The front cover of a vane pump closes the chamber, clamps the parts inside it and carries the shaft's outer bush. Seen from the front, from the shaft's axis and the body's joint face:

- Body: 85 mm square, chamber bore 76 mm, four M8 threads on a 64 mm square.
- A bronze side plate lies 12.5 mm inside the joint. The cover must always clamp it, and locates it by a 5 mm dowel at radius 24 mm, 9° below horizontal on the left.
- Bush: 23 mm outside, 25 mm long, its inner end at the side plate. It carries 3.7 kN.
- Oil from the bush's outer end must return to a groove behind the side plate, at radius 13 mm, 9° left of the top.
- Nameplate: 64 mm round, three 2 mm rivets at radius 28 mm, one on the left and two 50° above and below the right.

Oil pushes the side plate outward with up to 9.3 kN; the joint itself sees only 0.5 bar. A handwheel turns 34 mm in front of the joint. 400 a year.

I cast the cover in grey iron, in sand: the shape is stepped, 400 a year suits a simple pattern, and iron is stiff under the clamping load.

A spigot enters the chamber. It is 12.6 mm long where the chamber leaves 12.5, so the cover stands 0.1 mm off the body and the screws always press on the side plate. An O-ring round the spigot therefore seals the joint. The spigot is 75.97 mm across, and it is turned in one chucking with the bush seat, so the bush lines up with the chamber.

The square flange is 12 mm thick, but the bush seat and the space behind it reach 14.4 mm out from its inner face. A round boss 19 mm high closes them with 4.6 mm of iron and gives the nameplate its flat seat. It stays well short of the handwheel.

A 6 mm passage beside the bush returns the trapped oil. Each screw carries 9.3 / 4 = 2.3 kN from the oil, on a milled seat.

The part in OpenSCAD (millimetres):

```openscad
// Pump cover. Seen from the front, x points right and y up; z points to the front.
// z = 0 is the flange's inner face, 0.1 mm in front of the body's joint face.
// JOINT_Z, CHAMBER_Z and STACK_END count from the pump's mounting face.

$fn = 96;
eps = 0.01;

HEAD = 85;
HEAD_R = 10;
JOINT_Z = 110;
BOLT_PITCH = 64;
DRAFT = 1;  // of the castings
STOCK = 2.5;
CHAMBER_D = 76;
CHAMBER_Z = 62;
PLATE_T = 10;
GAP = 15.5;
STACK_END = CHAMBER_Z + 2 * PLATE_T + GAP;
SKEW = 9;
DOWEL_R = 24;
DOWEL_D = 5;
BUSH_D = 23;
BUSH_L = 25;
BUSH_LEAD = 0.8;
OIL_WAY_D = 6;  // beside the bush, on its unloaded side: joins the spaces at its two ends
OIL_WAY_R = 13;
COVER_T = 12;
COVER_H = 19;
SCREW_SEAT = 10;
NIP = 0.1;  // the cover stands off the body, so that it always clamps the side plate
COVER_SPIGOT = JOINT_Z + NIP - STACK_END;  // centres the cover's bush
SPIGOT_FIT = CHAMBER_D - 0.03;
COVER_GROOVE = CHAMBER_D - 3.2;  // for an O-ring 72 x 2
COVER_GROOVE_W = 2.5;
COVER_GROOVE_Z = -5;
NAMEPLATE_D = 64;
RIVET_R = 28;
RIVET_ANGLES = [50, 180, -50];
COVER_BOLTS = [for (x = [-1, 1], y = [-1, 1]) [x, y] * BOLT_PITCH / 2];
POINT = 1 / (2 * tan(59));  // height of a drill's point, in diameters
EDGE_R = 3;
FOOT_R = 2;
ARC_STEPS = 16;

function polar(r, angle) = [r * cos(angle), r * sin(angle)];

// A hole up from z = 0, with the cone that the drill leaves at its end
module drilled(d, depth) {
    rotate_extrude()
        polygon([[0, -eps], [d / 2, -eps], [d / 2, depth], [0, depth + d * POINT]]);
}

module reamed(d, depth) {
    drilled(round((d - 0.2) * 10) / 10, depth + 1);
    translate([0, 0, -eps]) cylinder(d = d, h = depth + eps);
}

// The drafted square head, with its top edge rounded
module head() {
    z = COVER_T - EDGE_R;
    r = HEAD_R - (z + STOCK) * tan(DRAFT) - EDGE_R / cos(DRAFT);
    c = HEAD / 2 - HEAD_R;
    hull()
        for (x = [-c, c], y = [-c, c])
            translate([x, y, 0])
                rotate_extrude()
                    polygon(concat(
                        [[0, 0], [HEAD_R - STOCK * tan(DRAFT), 0]],
                        [for (i = [0:ARC_STEPS])
                            let (a = DRAFT + (90 - DRAFT) * i / ARC_STEPS)
                            [r + EDGE_R * cos(a), z + EDGE_R * sin(a)]],
                        [[0, COVER_T]]));
}

// The raised seat of the nameplate, with a fillet round its foot
module nameplate_boss() {
    base_r = NAMEPLATE_D / 2 + 3;
    slope = 1.5 / (COVER_H + STOCK - COVER_T);
    t = atan(slope);
    r = base_r - FOOT_R * slope + FOOT_R / cos(t);
    rotate_extrude($fn = 192)
        polygon(concat(
            [[0, COVER_T - 1], [r, COVER_T - 1]],
            [for (i = [0:ARC_STEPS])
                let (a = 270 - (90 - t) * i / ARC_STEPS)
                [r + FOOT_R * cos(a), COVER_T + FOOT_R + FOOT_R * sin(a)]],
            [[base_r - (COVER_H - COVER_T) * slope, COVER_H], [0, COVER_H]]));
}

module spigot() {
    r = SPIGOT_FIT / 2;
    groove_r = COVER_GROOVE / 2;
    z0 = COVER_GROOVE_Z - COVER_GROOVE_W / 2;
    z1 = COVER_GROOVE_Z + COVER_GROOVE_W / 2;
    rotate_extrude($fn = 192)
        polygon([
            [0, -COVER_SPIGOT], [r, -COVER_SPIGOT],
            [r, z0], [groove_r, z0], [groove_r, z1], [r, z1],
            [r, 1], [0, 1]]);
}

// A seat with a lead-in for the bush, and a relief beyond it
module cover_seat() {
    mouth_r = BUSH_D / 2 + BUSH_LEAD * tan(30);
    relief_r = (BUSH_D - 1) / 2;
    rotate_extrude()
        polygon([
            [0, -eps], [mouth_r, -eps], [mouth_r, 0],
            [BUSH_D / 2, BUSH_LEAD], [BUSH_D / 2, BUSH_L],
            [relief_r, BUSH_L], [relief_r, BUSH_L + 2], [0, BUSH_L + 2]]);
}

module cover_cuts() {
    translate([0, 0, -COVER_SPIGOT]) {
        cover_seat();
        translate(polar(OIL_WAY_R, 90 + SKEW))
            translate([0, 0, -eps])
                cylinder(d = OIL_WAY_D, h = BUSH_L + 2 + eps);
        translate(polar(DOWEL_R, 180 + SKEW))
            reamed(DOWEL_D - 0.01, 6);
    }
    for (p = COVER_BOLTS)
        translate(p) {
            drilled(8.5, COVER_T + 2);
            translate([0, 0, SCREW_SEAT])
                cylinder(d = 14, h = COVER_T - SCREW_SEAT + eps);
        }
    for (a = RIVET_ANGLES)
        translate(polar(RIVET_R, a))
            translate([0, 0, COVER_H])
                rotate([180, 0, 0])
                    drilled(1.95, 5.5);
}

difference() {
    union() {
        head();
        nameplate_boss();
        spigot();
    }
    cover_cuts();
}
```
